Holds a flooded motor and its shaft in the middle of a jet pump's water channel. Datum: pump axis, front face of the joint flange, z aft (mm).
- Clamped between duct and nozzle: flanges 126 x 96, corners 20, M5 at ±55, ±22. Both have 88.6 sockets, at least 3.2 deep; the nozzle's face is at z 4. Channel 82 across.
- Two flanged bearings 8 x 16 x 5; flanges seat at z -2 and z 46, in line.
- Stator: bore 21.1, foot at z 2, four M4 on radius 15 at 45°. Its plug, 18.2 x 7, passes forward at y -16.5.
- Rotor, 50 across, starts at z 4.
- Speed controller, 50 across, seats at z -14; two 3.5 mm tapping screws at x ±21.
- A 16 mm shaft collar at z -4 to -12 needs a key from the side.
- 130 N thrust, 2.4 N m peak, 13.5 l/s of salt water, to 55 °C.
- 1000 a year.

Bearing alignment decides this part. I put both seats in one tube and ream it through in a single pass after moulding. PPS-GF40 hardly swells in water, so the 15.98 mm bore keeps its press on the bearings.

The tube is 21 mm across and carries the stator outside. A 4 mm web joins it to a cup of 50 mm, which seats the speed controller and shelters the collar. Notches in the cup admit cooling water and let the key reach the collar. A slot in the web passes the stator's plug.

Four arms hold the cup in the ring. At 3.6 mm they leave about 3090 mm² of channel, so the water passes at 4.4 m/s, and they are thinned fore and aft because it flows both ways. Their running load is small: 2.4 N m at the cup's 25 mm radius is 24 N an arm, and the thrust adds 33 N.

Short spigots of 88 mm on both faces centre duct and nozzle.

The part in build123d (millimetres):

```python
"""Motor carrier."""

import functools
import math
from build123d import *

PUMP_BOLT = (55, 22)
FLANGE = (126, 96, 20)
FLANGE_T = 4
DRAFT = 1
DUCT_R = 41
DUCT_WALL = 3
PILOT_H = 3
MOTOR_R = 25
CUP_FRONT = -14
WEB_HALF = 2
MOTOR_SCREW_R = 15
ESC_SCREW_R = 21
ESC_PILOT = 3  # for 3.5 mm tapping screws in brittle, glass-filled PPS
TUBE_R, TUBE_END = 10.5, 46
BEARING_D = 16
BEARING_SEAT = BEARING_D - 0.02  # reamed to N7
PHASE_Y = -16.5
PHASE_PITCH = 5.6
PHASE_SLOT_W = 7.6
BORE_LEAD = 0.4
SIDES = (1, -1)
UP = (0, 0, 1)
DOWN = (0, 0, -1)


def corners(x, y):
    return [(x, y), (-x, y), (-x, -y), (x, -y)]


def polar(r, angle):
    return r * math.cos(math.radians(angle)), r * math.sin(math.radians(angle))


def lean(height, angle=DRAFT):
    return height * math.tan(math.radians(angle))


def profile(*points):
    """Half section (radius, z) of a round piece."""
    return Face(Wire.make_polygon([(r, 0, z) for r, z in points]))


def pin(d, start, end, x=0, y=0):
    return Solid.make_cylinder(d / 2, end - start, Plane((x, y, start)))


def cored(d, mouth, floor, x=0, y=0):
    """A tapered hole for a tapping screw; d is its size half way down."""
    more = lean(abs(floor - mouth) / 2, 0.6)
    return Solid.make_cone(d / 2 + more, d / 2 - more, abs(floor - mouth), Plane((x, y, mouth), z_dir=UP if floor > mouth else DOWN))


def reamed(d, start, end):
    """Half section of a reamed bore with a lead-in at each end."""
    r, mouth = d / 2, d / 2 + BORE_LEAD
    return profile((0, start), (mouth, start), (r, start + BORE_LEAD), (r, end - BORE_LEAD), (mouth, end), (0, end))


def flange_outline(plane):
    with BuildSketch(plane) as outline:
        RectangleRounded(*FLANGE)
    return outline.sketch


def bolt_holes():
    return [pin(5.5, -2 * FLANGE_T, 3 * FLANGE_T, x, y) for x, y in corners(*PUMP_BOLT)]


PILOT_R = DUCT_R + DUCT_WALL
CORED_BORE = (15.4, 14.5)  # the bearing tube as moulded, front and rear; it is reamed through


@functools.cache
def carrier_arm():
    """A faired arm from the motor's cup to the ring."""
    with BuildPart() as arm:
        with BuildSketch(Plane.XZ):
            Polygon((MOTOR_R - 1.5, -11), (DUCT_R + 1, -2), (DUCT_R + 1, 6), (MOTOR_R - 1.5, 1.4), align=None)
        extrude(amount=2, both=True)
        with BuildSketch(Plane.YZ):
            Polygon((0.7, -12), (1.8, 0), (0.9, 7), (-0.9, 7), (-1.8, 0), (-0.7, -12), align=None)
        extrude(amount=PILOT_R, mode=Mode.INTERSECT)
    return arm.part


bored = True

rear, cup = FLANGE_T + PILOT_H, MOTOR_R - DUCT_WALL
with BuildPart() as carrier:
    extrude(flange_outline(Plane.XY), FLANGE_T, taper=DRAFT)
    revolve(profile((0, -PILOT_H), (PILOT_R - 0.4, -PILOT_H), (PILOT_R - 0.05, 0.4 - PILOT_H), (PILOT_R, 0), (PILOT_R, FLANGE_T),
                    (PILOT_R - 0.05, rear - 0.4), (PILOT_R - 0.4, rear), (0, rear)), Axis.Z)
    revolve(profile((0, -PILOT_H), (DUCT_R + 1.4, -PILOT_H), (DUCT_R - 0.1, 0), (DUCT_R + 0.05, rear), (0, rear)), Axis.Z, mode=Mode.SUBTRACT)
    # Cup, web and bearing tube
    revolve(profile((0, -WEB_HALF), (cup, -WEB_HALF), (cup + 0.25, CUP_FRONT), (MOTOR_R - 0.25, CUP_FRONT), (MOTOR_R, 0), (MOTOR_R - 0.05, WEB_HALF),
                    (TUBE_R, WEB_HALF), (TUBE_R - 0.45, TUBE_END), (0, TUBE_END)), Axis.Z)
    with PolarLocations(0, 4, 45):
        add(carrier_arm())
    with BuildSketch(Plane.XY.offset(-WEB_HALF)):
        with PolarLocations(ESC_SCREW_R, 2):
            Circle(3.5)
    extrude(amount=CUP_FRONT + WEB_HALF, taper=DRAFT)
    add([cored(ESC_PILOT, CUP_FRONT, -WEB_HALF, s * ESC_SCREW_R) for s in SIDES], mode=Mode.SUBTRACT)
    # Notches let the cooling water in, and the key reach the collar
    with BuildSketch(Plane.XZ):
        Polygon((-4, CUP_FRONT), (4, CUP_FRONT), (3.5, -WEB_HALF - 1), (-3.5, -WEB_HALF - 1), align=None)
    extrude(amount=MOTOR_R + 1, both=True, mode=Mode.SUBTRACT)
    with BuildSketch(Plane.XY.offset(-WEB_HALF)):
        with Locations((0, PHASE_Y)):
            SlotCenterToCenter(2 * PHASE_PITCH, PHASE_SLOT_W)
    extrude(amount=2 * WEB_HALF, taper=DRAFT, mode=Mode.SUBTRACT)
    add([pin(4.5, -WEB_HALF, WEB_HALF, *polar(MOTOR_SCREW_R, 45 + 90 * k)) for k in range(4)] + bolt_holes(), mode=Mode.SUBTRACT)
    if bored:
        revolve(reamed(BEARING_SEAT, -WEB_HALF, TUBE_END), Axis.Z, mode=Mode.SUBTRACT)
    else:
        revolve(profile((0, -WEB_HALF), (CORED_BORE[0] / 2, -WEB_HALF), (CORED_BORE[1] / 2, TUBE_END), (0, TUBE_END)), Axis.Z, mode=Mode.SUBTRACT)

result = carrier.part
```
